- Air cylinder of a robot gripper, between the robot's adapter and the gripper's head. Datum: the adapter's face.
- Air at up to 8 bar on either side of a 75 mm piston, whose underside travels between 5 and 17.5 mm. Its guide band and seal slide on this part. Its lower edge is bevelled, 1.2 mm in and 0.8 mm up, and a notch under it lets in the air from the left hole.
- The head sits at 29 mm, with a 74.88 mm spigot reaching 3 mm in. Six M5 × 28 screws hold it, heads 8.5 × 5 mm, 5.8 mm each side of three jaw lines on an 88 mm circle; they need 7 mm of thread in the head. A 3 mm dowel in the head, at the left of the same circle, reaches 4 mm into this part and clocks the two.
- Three M6 screws pass through midway between the jaw lines, on the same circle; two 5 mm dowels, at the left and right of that circle, locate the part.
- Air comes from the head through two 3 mm holes, 15 mm each side of centre and 39.5 mm forward. The left one feeds below the piston; both must also be able to take air from the adapter.
- Four T-slot switches, with backs 5 mm wide and wider feet, stand upright outside. They face magnets in the piston, 18° each side of the two rear M6 screws.
- Volume: 400 a year.

A cup needs no separate end cap and no seal at the floor. It is turned from 7075-T6 bar, then milled and drilled; the bore is hard-anodised and polished for the sliding seal.

The piston's lower stop puts the floor's top at 5 mm. As a plate free to tilt at its edge, it sees 1.24 × 0.8 × 37.5² / 5² = 56 MPa at 8 bar. A 1.2 mm radius eases the corner.

The outside is 97 mm, so the wall is 11 mm and holds the screws, dowels and air holes. Notches 8 mm high put the M5 heads 3 mm clear of the adapter and give the screws their 7 mm of thread. They leave only 1.7 mm to the bore, which is the place to watch in the pressure test.

A 2.5 mm cross hole at 4.9 mm height links the left air hole to the chamber; its outer end is tapped M3 for a plug. Both air holes end in M4 threads at the adapter. Four T-grooves, 5.2 mm at the neck, hold the switches.

The model, in build123d:

```python
"""Cylinder."""

from collections import namedtuple
from math import atan, cos, degrees, radians, sin, sqrt, tan
from build123d import *

Drilling = namedtuple("Drilling", "drill depth size size_depth pitch mouth point", defaults=(0, 0, 0, 0, 140))
JAW_ANGLES = (90, 210, 330)
PORT_ANGLE = 270
SWITCH_ANGLES = (30, 150)
FLANK_ANGLES = (PORT_ANGLE, *SWITCH_ANGLES)
BORE_D = 75
BOLT_CIRCLE_R = 44
LEAD_IN = 0.4
BARREL_D = 97
BARREL_H = 29
FLOOR_T = 5
FLOOR_R = 1.2  # where the floor meets the bore
BORE_LEAD = (0.3, 0.7)  # lead-in for the seals, radial and axial
SCREW_OFFSET = 5.8  # the six cylinder screws, to each side of a jaw
SCREW_HOLE_D = 5.5
NOTCH_W = 9.6
NOTCH_H = 8
MOUNT_HOLE_D = 6.6  # for M6 cap screws into the robot's adapter
MOUNT_DOWEL = Drilling(4.8, 9, 5, 8, mouth=5.8)  # 5 H7 for the adapter's dowels
MOUNT_DOWEL_ANGLES = (0, 180)
SWITCH_OFFSET = 14
SWITCH_SLOT_W = 6.4  # the usual T-slot for magnetic cylinder switches
SWITCH_NECK_W = 5.2  # passes a switch's 5 mm back
SWITCH_SLOT_R = (39.5, 43)  # floor and roof of the T
PORT_X = 15  # left opens, right shuts
AIR_D = 3
RISER_Y = -39.5  # drillings in the barrel's wall
CROSS_Z = 4.9
CROSS_HOLE = Drilling(2.5, 13.5, 3, 4.2, 0.5, 3.6)
REAR_PORT = Drilling(3.3, 7.5, 4, 4.3, 0.7)  # M4, under each riser, where the plug tightens on the thread's end; a feed's O-ring lies in the robot's adapter
DOWEL_ANGLE = 180  # of the dowel that clocks the cylinder to the head
DOWEL_L = 8
DOWEL_CLEAR = Drilling(3.1, DOWEL_L / 2 + 0.2, mouth=3.7, point=180)  # keeps the dowel in


def polar(r, angle, across=0):
    """The point r out along a direction, and across to its left."""
    a = radians(angle)
    return r * cos(a) - across * sin(a), r * sin(a) + across * cos(a)


def side(angle, r):
    """An upright plane that faces outward at r: its x runs across, its y is the height."""
    return Plane((*polar(r, angle), 0), x_dir=(*polar(0, angle, 1), 0), z_dir=(*polar(1, angle), 0))


def turned(profile):
    """A solid of revolution about z, from (radius, z) corners."""
    with BuildPart() as solid:
        with BuildSketch(Plane.XZ) as section:
            Polygon(*profile, align=None)
        revolve(section.sketch, Axis.Z)
    return solid.part


def bored(hole):
    """The room of a Drilling that goes down from z = 0."""
    r, wide = hole.drill / 2, (hole.size or hole.drill) / 2
    mouth = [(hole.mouth / 2, 0), (wide, wide - hole.mouth / 2)] if hole.mouth else [(wide, 0)]
    step = [(wide, -hole.size_depth), (r, -hole.size_depth)] if hole.size else []
    tip = round(r / tan(radians(hole.point / 2)), 6)
    return turned([(0, 0), *mouth, *step, (r, -hole.depth), (0, -hole.depth - tip)])


SCREW_R = sqrt(BOLT_CIRCLE_R ** 2 - SCREW_OFFSET ** 2)
SCREW_POINTS = [polar(SCREW_R, a, s * SCREW_OFFSET) for a in JAW_ANGLES for s in (-1, 1)]
MOUNT_POINTS = [polar(BOLT_CIRCLE_R, a) for a in FLANK_ANGLES]
MOUNT_DOWEL_POINTS = [polar(BOLT_CIRCLE_R, a) for a in MOUNT_DOWEL_ANGLES]
DOWEL_POINT = polar(BOLT_CIRCLE_R, DOWEL_ANGLE)
OPEN_RISER, SHUT_RISER = (-PORT_X, RISER_Y), (PORT_X, RISER_Y)
RISERS = (OPEN_RISER, SHUT_RISER)
CROSS_ANGLE = PORT_ANGLE - degrees(atan(PORT_X / -RISER_Y))
UPWARD = Rot(180, 0, 0)  # turns a hole or screw to go in from below

outer, inner = BARREL_D / 2, BORE_D / 2
with BuildPart() as cylinder:
    add(turned([(0, 0), (outer - LEAD_IN, 0), (outer, LEAD_IN), (outer, BARREL_H - LEAD_IN), (outer - LEAD_IN, BARREL_H),
                (inner + BORE_LEAD[0], BARREL_H), (inner, BARREL_H - BORE_LEAD[1]), (inner, FLOOR_T), (0, FLOOR_T)]))
    fillet(cylinder.edges().filter_by(GeomType.CIRCLE).filter_by_position(Axis.Z, FLOOR_T - 0.1, FLOOR_T + 0.1), FLOOR_R)
    # Notches for the screw heads, and the through holes
    with BuildSketch():
        with PolarLocations(SCREW_R + NOTCH_W, 3, JAW_ANGLES[0]):
            with Locations((0, -SCREW_OFFSET), (0, SCREW_OFFSET)):
                SlotCenterToCenter(2 * NOTCH_W, NOTCH_W)
    extrude(amount=NOTCH_H, mode=Mode.SUBTRACT)
    with BuildSketch():
        for d, points in ((SCREW_HOLE_D, SCREW_POINTS), (MOUNT_HOLE_D, MOUNT_POINTS), (AIR_D, RISERS)):
            with Locations(*points):
                Circle(d / 2)
    extrude(amount=BARREL_H, mode=Mode.SUBTRACT)
    # Four T-slots for switches
    floor, roof = SWITCH_SLOT_R
    with BuildSketch():
        with Locations(*[Pos(*polar(floor, a, s * SWITCH_OFFSET)) * Rot(0, 0, a) for a in SWITCH_ANGLES for s in (-1, 1)]):
            Rectangle(roof - floor, SWITCH_SLOT_W, align=(Align.MIN, Align.CENTER))
            Rectangle(outer - floor, SWITCH_NECK_W, align=(Align.MIN, Align.CENTER))
    extrude(amount=BARREL_H, mode=Mode.SUBTRACT)
    # Air drillings and dowel holes
    with Locations((*DOWEL_POINT, BARREL_H)):
        add(bored(DOWEL_CLEAR), mode=Mode.SUBTRACT)
    for hole, points in ((REAR_PORT, RISERS), (MOUNT_DOWEL, MOUNT_DOWEL_POINTS)):
        with Locations(*[Pos(x, y) * UPWARD for x, y in points]):
            add(bored(hole), mode=Mode.SUBTRACT)
    with Locations(side(CROSS_ANGLE, outer).location * Pos(0, CROSS_Z)):
        add(bored(CROSS_HOLE), mode=Mode.SUBTRACT)

result = cylinder.part
```
